Pan and tilt of the camera head each have a flat motor that drives a toothed belt. Design the mount that holds the motor over the head's wall and lets the belt be tensioned.

Datum: the motor's nominal axis, on the wall; x runs along the belt. The motor is 60 mm across and 25 long, and hangs with its shaft pointing away from the wall. Its front face is at z 26 and has a 20 mm pilot, 2 mm high, and two M3 threads at y ±22. The belt's middle is at z 35. The wall has M3 threads at x ±9, y ±39. Side walls stand at y ±47.

The motor must move 2 mm either way along x. At peak the belt pulls with about 60 N. A nylon clip for the head's leads also needs a screw near y −39. Two per head, so 120 a year.

The motor has to hang between the wall and its own belt, so the mount is a small bridge: a 3 mm top at z 26 to 29, and two feet with a 63 mm channel between them. The motor gets 1.5 mm of air each side and ends 1 mm above the wall.

Tensioning is done at the feet. Each screw has a slot 7 mm long and 3.6 wide, which gives an M3 screw 2 mm either way. Friction under four washers then holds the 60 N.

Full-height feet would need very long screws, so each corner is notched from above until 7 mm is left. The notch's 4 mm radius suits both cutter and washer. A 3.5 mm wall and a 6 mm rib remain between the notches, and the rib's top takes the clip's screw.

It is milled from aluminium bar: pilot bored, slots cut from below, notches from above. The motor's screws are countersunk.

CAD program (build123d, mm):

```python
"""Motor mount. Holds a flat motor by its face, and slides on its two slotted feet to tension the belt; z = 0 is its top, 29 mm above the wall"""

from math import copysign, cos, radians, sin
from build123d import *

UP = (0, 0, 1)
RIGHT = (1, 0, 0)
SIDES = (-1, 1)
CUT = Mode.SUBTRACT
PITCH = {3: 0.5, 4: 0.7, 5: 0.8, 6: 1, 8: 1.25, 10: 1.5}
CLEARANCE = {3: 3.4, 4: 4.5, 5: 5.5, 6: 6.6, 8: 9, 10: 11}
CLIP_SCREW = 11
ARM_WALL = 8
FLAT_MOTOR_D = 60
FLAT_MOTOR_Z = 34
FLAT_MOTOR_PCD = 44
FLAT_PILOT = 20
MOUNT_T = 3
MOUNT_W = 30
MOUNT_HALF = 45
MOUNT_SUNK = 22
MOUNT_SCREW_XY = [(sx * 9, sy * 39) for sx in SIDES for sy in SIDES]
MOUNT_TAKE_UP, MOUNT_SLOT, MOUNT_NOTCH_R = 2, 3.6, 4  # either way; the slots' width is ISO 273 coarse
MOUNT_CLIP_Y = -28


def spot(point, normal=UP):
    """A place on a face: z out of the face, and y upward if the face stands."""
    across = RIGHT if abs(normal[2]) > 0.99 else Vector(UP).cross(Vector(normal))
    return Location(Plane(point, x_dir=across, z_dir=normal))


def spots(points, z=0, normal=UP):
    return [spot((x, y, z), normal) for x, y in points]


def circle_of(pcd, count, start=0):
    return [(pcd / 2 * cos(radians(start + 360 * k / count)), pcd / 2 * sin(radians(start + 360 * k / count))) for k in range(count)]


def block(x0, x1, y0, y1, z0, z1, r=0, mode=Mode.ADD):
    """A block between its faces, with upright corners of radius r."""
    with BuildSketch(Plane.XY.offset(z0)) as plan:
        with Locations(((x0 + x1) / 2, (y0 + y1) / 2)):
            RectangleRounded(x1 - x0, y1 - y0, r) if r else Rectangle(x1 - x0, y1 - y0)
    extrude(plan.sketch, z1 - z0, dir=UP, mode=mode)


def centred(length, width, z0, z1, r=0, mode=Mode.ADD):
    block(-length / 2, length / 2, -width / 2, width / 2, z0, z1, r, mode)


def drill(places, d, depth):
    with Locations(*places):
        Cylinder(d / 2, depth, align=(Align.CENTER, Align.CENTER, Align.MAX), mode=CUT)


def cone(places, mouth, d):
    with Locations(*places):
        Cone(d / 2, mouth / 2, (mouth - d) / 2, align=(Align.CENTER, Align.CENTER, Align.MAX), mode=CUT)


def tap(places, m, depth, spare=3):
    """A blind tapped hole, drilled some pitches deeper than its thread."""
    drill(places, m, depth)
    drill(places, m - PITCH[m], depth + spare * PITCH[m])


def countersink(places, m, depth):
    drill(places, CLEARANCE[m], depth)
    cone(places, 2.24 * m, CLEARANCE[m])


def slot(places, length, width, depth):
    for place in places:
        with BuildSketch(Plane(place)) as plan:
            SlotOverall(length, width)
        extrude(plan.sketch, depth, dir=-Plane(place).z_dir, mode=CUT)


def stand(length, width, height, top, channel):
    """A bridge over the motor; z = 0 is its top."""
    centred(length, width, -height, 0, 3)
    centred(length, channel, -height, -top, mode=CUT)


FLAT_MOTOR_XY = circle_of(FLAT_MOTOR_PCD, 2, 90)

height, past = FLAT_MOTOR_Z + MOUNT_T - ARM_WALL, 3 * MOUNT_NOTCH_R
with BuildPart() as mount:
    stand(MOUNT_W, 2 * MOUNT_HALF, height, MOUNT_T, FLAT_MOTOR_D + 3)
    drill([spot((0, 0, 0))], FLAT_PILOT, MOUNT_T)
    countersink(spots(FLAT_MOTOR_XY), 3, MOUNT_T)
    for x, y in MOUNT_SCREW_XY:
        across = sorted((x - copysign(MOUNT_TAKE_UP + MOUNT_NOTCH_R, x), x + copysign(past, x)))
        along = sorted((y - copysign(MOUNT_NOTCH_R, y), y + copysign(past, y)))
        block(*across, *along, -MOUNT_SUNK, 0, MOUNT_NOTCH_R, CUT)
    slot(spots(MOUNT_SCREW_XY), 3 + 2 * MOUNT_TAKE_UP, MOUNT_SLOT, height)
    tap(spots([(0, MOUNT_CLIP_Y - CLIP_SCREW)]), 3, 6)

result = mount.part
```
